- Fixed half of the end stop on a robot's upright axis. A tooth on the turning side strikes it at 171° each way from the middle position.
- Datum: the axis, and the top face of the reducer's fixed case. The case can be drilled on an 88 mm radius.
- Inside, the reducer's output turns at 150 mm diameter, in a lip seal that lies flush in the case's face out to 165 mm. Outside, the base is bored to 190 mm.
- The turret's underside passes 18 mm above the face. Its tooth hangs 7.5 mm down from there, covers radii 78.5 to 91 mm and is 9° wide.
- Peak load at full speed: 2.2 kN m, about 26 kN on the tooth, from either side.
- Greasy, closed room; 400 a year.

The tooth's width follows from the angles: 360 - 2 × 171 - 9 leaves 9°. It rises 17.5 mm, 0.5 mm short of the turret, and overlaps the moving tooth by 7 mm.

The push acts 4 mm above the foot, on a root about 13.6 × 16 mm: 26,000 × 4 / 493 = 211 MPa. Contact pressure is near 290 MPa. Both suit 42CrMo4, milled from quenched and tempered bar.

The foot is an arc 16 mm wide and 10 mm high, which clears the passing tooth by 0.5 mm and the base's bore by the same. Its inner 4 mm lies over the seal, which must not stand proud of the case. Two 8 mm hardened pins sit 14° each side of the middle. Only one fits closely in the case, so it must bear the blow alone: 26 kN on 50 mm² is 520 MPa in shear, which is why the pins are hardened. Two M5 screws at 28°, with sunk heads, hold the block down against tipping.

CAD program (FreeCAD, mm):

```python
"""A1 stop block."""

import math
import FreeCAD as App
import Part
from FreeCAD import Vector

TRAVEL = {1: (-170, 170), 2: (-110, 125), 3: (-80, 160), 4: (-180, 180), 5: (-130, 130), 6: (-360, 360)}
PRESS = 0.03              # on the diameter of a pressed dowel
PINS = {"Large pin": 10, "Small pin": 8}
METRIC = {3: (0.5, 5.5, 2.5, 3.4), 4: (0.7, 7, 3, 4.5), 5: (0.8, 8.5, 4, 5.5), 6: (1.0, 10, 5, 6.6),
          8: (1.25, 13, 6, 9), 10: (1.5, 16, 8, 11), 12: (1.75, 18, 10, 13.5)}
REDUCERS = {1: dict(stop=88)}
OVERRUN = 1
TOOTH_BLOCK = dict(r=86.5, wide=16, foot=10, tooth=7.5, pins=14, screws=28, screw=5, sunk=5.5, pin="Small pin")


def polar(r, angle):
    return Vector(r * math.cos(math.radians(angle)), r * math.sin(math.radians(angle)), 0)


def bored(z, points, d, deep):
    return [Part.makeCylinder(d / 2, deep, Vector(p.x, p.y, z - deep)) for p in points]


def cleared(z, points, m, through, sunk=0):
    """Clearance holes, with counterbores if the heads are sunk."""
    tools = bored(z, points, METRIC[m][3], through)
    if sunk:
        tools += bored(z, points, counterbore(m), sunk)
    return tools


def counterbore(m):
    return math.ceil(METRIC[m][1] + 0.5)


def arc_slot(middle, r, wide, half):
    """A slot along an arc that reaches `half` degrees to each side of the angle `middle`."""
    low, high = middle - half, middle + half
    inner, outer = r - wide / 2, r + wide / 2
    edges = [
        Part.Arc(polar(outer, low), polar(outer, middle), polar(outer, high)),
        Part.Arc(polar(outer, high), polar(r, high) + polar(wide / 2, high + 90), polar(inner, high)),
        Part.Arc(polar(inner, high), polar(inner, middle), polar(inner, low)),
        Part.Arc(polar(inner, low), polar(r, low) + polar(wide / 2, low - 90), polar(outer, low)),
    ]
    return Part.Face(Part.Wire([e.toShape() for e in edges]))


def sector(middle, inner, outer, half):
    """A piece of a ring that reaches `half` degrees to each side of the angle `middle`."""
    low, high = middle - half, middle + half
    edges = [
        Part.Arc(polar(outer, low), polar(outer, middle), polar(outer, high)),
        Part.LineSegment(polar(outer, high), polar(inner, high)),
        Part.Arc(polar(inner, high), polar(inner, middle), polar(inner, low)),
        Part.LineSegment(polar(inner, low), polar(outer, low)),
    ]
    return Part.Face(Part.Wire([e.toShape() for e in edges]))


TOOTH_HALF = (180 - TRAVEL[1][1] - OVERRUN) / 2
ARC = 90
TOOTH_PINS, TOOTH_SCREWS = ([polar(REDUCERS[1]["stop"], ARC + side * angle) for side in (-1, 1)]
                            for angle in (TOOTH_BLOCK["pins"], TOOTH_BLOCK["screws"]))
TOOTH_INNER = TOOTH_BLOCK["r"] - TOOTH_BLOCK["wide"] / 2


def tooth_block_outlines():
    return (arc_slot(ARC, TOOTH_BLOCK["r"], TOOTH_BLOCK["wide"], TOOTH_BLOCK["screws"]),
            sector(ARC, TOOTH_INNER, TOOTH_INNER + TOOTH_BLOCK["wide"], TOOTH_HALF))


s, (foot, tooth) = TOOTH_BLOCK, tooth_block_outlines()
block = foot.extrude(Vector(0, 0, s["foot"]))
block = block.fuse(tooth.extrude(Vector(0, 0, s["foot"] + s["tooth"]))).removeSplitter()
for tool in cleared(s["foot"], TOOTH_SCREWS, s["screw"], s["foot"], sunk=s["sunk"]):
    block = block.cut(tool)
for tool in bored(s["foot"], TOOTH_PINS, PINS[s["pin"]] - PRESS, s["foot"]):
    block = block.cut(tool)

result = block.removeSplitter()
Part.show(result)
```
